A telescopic shaft turns a robot's gripper while it lengthens and shortens, and this piece joins its inner tube to the two rods on which it slides. The 16 mm carbon tube is the datum axis and is fixed in the piece; the rods, 12 mm in diameter, run parallel to it 20 mm to each side, through bought slit plain bushes of 12 x 14 x 23 mm, each with a retaining ring 14.8 mm in diameter and 2.8 mm wide round its middle. The shaft passes 7 N m either way and slides at every packet, dry, with 449 mm of travel from end to end, and at the long end the piece can land on a polyurethane ring of 18 x 26 mm round the tube; one goes into each of 50 robots a year.

Seven newton metres across rods 40 mm apart puts 175 N on each bush. Over 12 x 23 mm that is only 0.6 MPa, so one bush a rod is enough, and the piece is 24 mm high to house it.

It travels with every packet, so it is milled from aluminium 6061-T6 and kept close to its bores: a 20 mm wide slot shape round the rods, with a 26 mm hub in the middle. The hub covers the polyurethane ring fully when it lands.

The three bores are reamed in one set-up, because any error in their spacing would make the rods bind. The outer ones are 14 mm, each with a groove 15 mm in diameter and 3 mm wide at mid-height, into which the bush's ring snaps. The middle bore is 16.1 mm, which leaves room for glue round the tube.

The model, in CadQuery:

```python
"""Telescope slider."""

import cadquery as cq

SIDES = (-1, 1)
GLUE = 0.1  # room for glue, on the diameter
GUIDE_D = 12
GUIDE_GAP = 40
CENTRE_D = 16
HOLDER_WIDE = 20
HOLDER_HUB = 26
SLIDER = 24
BUSH_RING, BUSH_RING_WIDE = 0.4, 3  # how far a bush's ring stands out all round, and the width of the groove that it snaps into

GUIDE_GROOVE = GUIDE_D + 2 + 2 * (BUSH_RING + 0.1)
GUIDES = [(side * GUIDE_GAP / 2, 0) for side in SIDES]


def holder(height):
    hub = cq.Workplane("XY").circle(HOLDER_HUB / 2).extrude(height)
    return (
        cq.Workplane("XY")
        .slot2D(GUIDE_GAP + HOLDER_WIDE, HOLDER_WIDE)
        .extrude(height)
        .union(hub)
        .edges("|Z")
        .filter(lambda e: 1 < abs(e.Center().x) < HOLDER_HUB / 2 and abs(e.Center().y) > 1)
        .fillet(6)
    )


def make_telescope_slider():
    grooves = (
        cq.Workplane("XY", origin=(0, 0, (SLIDER - BUSH_RING_WIDE) / 2))
        .pushPoints(GUIDES)
        .circle(GUIDE_GROOVE / 2)
        .extrude(BUSH_RING_WIDE)
    )
    return (
        holder(SLIDER)
        .faces(">Z")
        .workplane(origin=(0, 0, SLIDER))
        .pushPoints(GUIDES)
        .hole(GUIDE_D + 2)
        .faces(">Z")
        .workplane(origin=(0, 0, SLIDER))
        .hole(CENTRE_D + GLUE)
        .cut(grooves)
    )


result = make_telescope_slider()
```
